Please design the piece that closes the underside of a benzine lamp's tank. Heights are from the floor on which the lamp stands, positions from its axis.

The steel tank shell has a 0.91 mm wall. It is 82.2 mm across inside down to about 7.5 mm, flares out, and is 89.2 mm across inside from about 3 mm down to 0. Its outside bends have radii of 8 and 3 mm. Two brass tubes, 7.94 mm across, come down through the tank at (9.0, −6.3) and (−7.5, 10.2) and end at 13.5 mm. Below them hang an 18 mm knob and a rod, which must stay free.

The joints to shell and tubes must hold fuel at 0.2 bar, about 106 N over the area. The outside gets wet and is set down on rock. We need 8,000 a year.

The piece has to seal three joints and leave a recess for the controls. I draw it from 0.91 mm DC01 steel, pierce it after drawing, and tin it for soldering; the outside is painted afterwards.

The flat lies with its underside at 15 mm, so both tubes stand 1.5 mm proud and leave room for a solder fillet. The holes are 8.3 mm, 0.18 mm clear all round. As a clamped plate the flat sees 0.75 × 0.02 × 41² / 0.91² = 30 MPa, low for this steel.

The skirt follows the shell's flare with a 0.05 mm solder gap. This gives a long seam and doubles the metal at the foot. It stops 0.3 mm above the floor, so the lamp stands on the shell's edge. The top corner's inner radius is 2.1 mm, more than two sheet thicknesses, which suits drawing.

CAD program (FreeCAD, mm):

```python
"""Tank bottom."""

from math import atan2, cos, radians, sin, tan

import FreeCAD as App
import Part
from FreeCAD import Vector

SOLDER = 0.05  # gap of a soldered lap
TANK_R = 42
TANK_T = 0.91
DRAW_R = 3
FOOT_R, FOOT_H, FLARE_H, FLARE_R = 45.5, 3, 7.5, 8
BOTTOM_Z, BOTTOM_RIM = 15, 0.3  # the recess keeps knob and igniter rod off the floor
LINING = TANK_T + SOLDER  # the bottom's skirt lies in the flare and doubles the foot
FLARE_DROP = LINING * tan(atan2(FOOT_R - TANK_R, FLARE_H - FOOT_H) / 2)
BOTTOM = [(0, BOTTOM_Z + TANK_T), (TANK_R - LINING, BOTTOM_Z + TANK_T, DRAW_R), (TANK_R - LINING, FLARE_H - FLARE_DROP, FLARE_R + LINING),
          (FOOT_R - LINING, FOOT_H - FLARE_DROP, DRAW_R - LINING), (FOOT_R - LINING, BOTTOM_RIM)]
INSET = LINING + TANK_T  # the inner face of the skirt
INSET_DROP = FLARE_DROP * INSET / LINING
INSIDE = [(0, BOTTOM_Z), (TANK_R - INSET, BOTTOM_Z, DRAW_R - TANK_T), (TANK_R - INSET, FLARE_H - INSET_DROP, FLARE_R + INSET),
          (FOOT_R - INSET, FOOT_H - INSET_DROP, DRAW_R - INSET), (FOOT_R - INSET, BOTTOM_RIM)]
GUIDE_HOLE = 8.3
SCREW_OFFSET = 11
SCREW_ANGLE = -35
IGNITER_X = -7.5
IGNITER_Y = 10.2


def outline(rows):
    """A closed run of straights with rounded corners, standing in XZ."""
    points = [Vector(row[0], 0, row[1]) for row in rows]
    edges = []
    here = points[0]
    for row, before, corner, after in zip(rows[1:], points, points[1:], points[2:] + points[:1]):
        if len(row) == 2:
            edges.append(Part.LineSegment(here, corner).toShape())
            here = corner
            continue
        radius = row[2]
        inward = (corner - before).normalize()
        outward = (after - corner).normalize()
        half = inward.getAngle(outward) / 2
        setback = radius * tan(half)
        start = corner - inward * setback
        middle = corner + (outward - inward).normalize() * (radius / cos(half) - radius)
        end = corner + outward * setback
        edges.append(Part.LineSegment(here, start).toShape())
        edges.append(Part.Arc(start, middle, end).toShape())
        here = end
    edges.append(Part.LineSegment(here, points[0]).toShape())
    return Part.Face(Part.Wire(edges))


def polar(radius, angle):
    return radius * cos(radians(angle)), radius * sin(radians(angle))


GUIDES = [polar(SCREW_OFFSET, SCREW_ANGLE), (IGNITER_X, IGNITER_Y)]

bottom = outline(BOTTOM + INSIDE[::-1]).revolve(Vector(0, 0, 0), Vector(0, 0, 1), 360)
holes = [Part.makeCylinder(GUIDE_HOLE / 2, TANK_T + 2, Vector(x, y, BOTTOM_Z - 1)) for x, y in GUIDES]
result = bottom.cut(holes)
Part.show(result)
```
